Bottom rollers carry a 3.4 t tracked robot on the inside of its rubber tracks. Design the roller body.

- Its fixed axle lies 90 mm above the track's inner face, midway between frame plates 202 mm apart.
- Two rows of guide horns run along the track, from 33 to 52 mm either side of the middle and 30 mm high. The roller must pass them freely.
- It turns on two ball bearings 40 × 80 × 18, whose outer faces lie 77.75 mm from the middle. A shaft seal 50 × 80 × 10 follows each, from 79 to 89 mm. A sleeve on the axle spaces the inner rings.
- Load: half the machine, 17 kN, on one roller as it crosses a kerb.
- Up to 240 rpm, in grit and water.
- Yearly need: 320.

The axle height sets the rolling diameter at 180 mm. The horns decide the rest: the roller runs on two rims, from 56 to 90 mm either side of the middle, and between them a waist of 112 mm diameter. That clears the horns by 4 mm at the side and 4 mm at the tip.

It is turned from 42CrMo4 bar, a tough steel for rims that run in grit. The shape is fully round, so a lathe makes all of it and no pattern is needed.

The outer rings turn with the roller under load and would creep in a loose seat, so the 80 mm bores are finished to 79.98. Each bore runs straight from the mouth to a shoulder at 59.75 mm, and so takes bearing and seal from one side. Between the shoulders the bore is 70 mm, which leaves 21 mm of steel under the waist.

The part in build123d (millimetres):

```python
"""Roller."""

from build123d import *

GUIDE_X, GUIDE_H = (33, 52), 30
ROLLER_R = 90
HUB_HALF = 90
WHEEL_BORE = 80
BEARING_BACK = 77.75
BALL_W = 18


def outline(*corners, mode=Mode.ADD):
    """Sketches a polygon; a third number rounds that corner."""
    face = Face(Wire.make_polygon([corner[:2] for corner in corners]))
    for u, v, *r in corners:
        if r and r[0]:
            face = face.fillet_2d(r[0], [face.vertices().sort_by_distance((u, v, 0))[0]])
    add(face, mode=mode)


def turned(*profile, on=Plane.XY, mode=Mode.ADD):
    """Revolves a profile of (radius, height) about the plane's z."""
    with BuildSketch(Plane(on.origin, on.x_dir, -on.y_dir)) as section:
        outline(*profile)
    revolve(section.sketch, Axis(on.origin, on.z_dir), mode=mode)


def hub_bore(shoulder, tight):
    """One end of a wheel's bore, from the mouth inward. The ball bearing's outer ring turns, so it sits tight: N7."""
    seat = (WHEEL_BORE - tight) / 2
    return [(seat + 1, HUB_HALF), (seat, HUB_HALF - 1), (seat, shoulder), (35, shoulder)]


def both_ends(*half):
    return [*half, *[(r, -z, *rest) for r, z, *rest in reversed(half)]]


WAIST_R, WAIST_HALF = ROLLER_R - GUIDE_H - 4, GUIDE_X[1] + 4
ROLLER_PROFILE = both_ends((WAIST_R, WAIST_HALF), (ROLLER_R - 2, WAIST_HALF), (ROLLER_R, WAIST_HALF + 2), (ROLLER_R, HUB_HALF - 2), (ROLLER_R - 2, HUB_HALF), *hub_bore(BEARING_BACK - BALL_W, 0.02))

with BuildPart() as roller:
    turned(*ROLLER_PROFILE)

result = roller.part
```
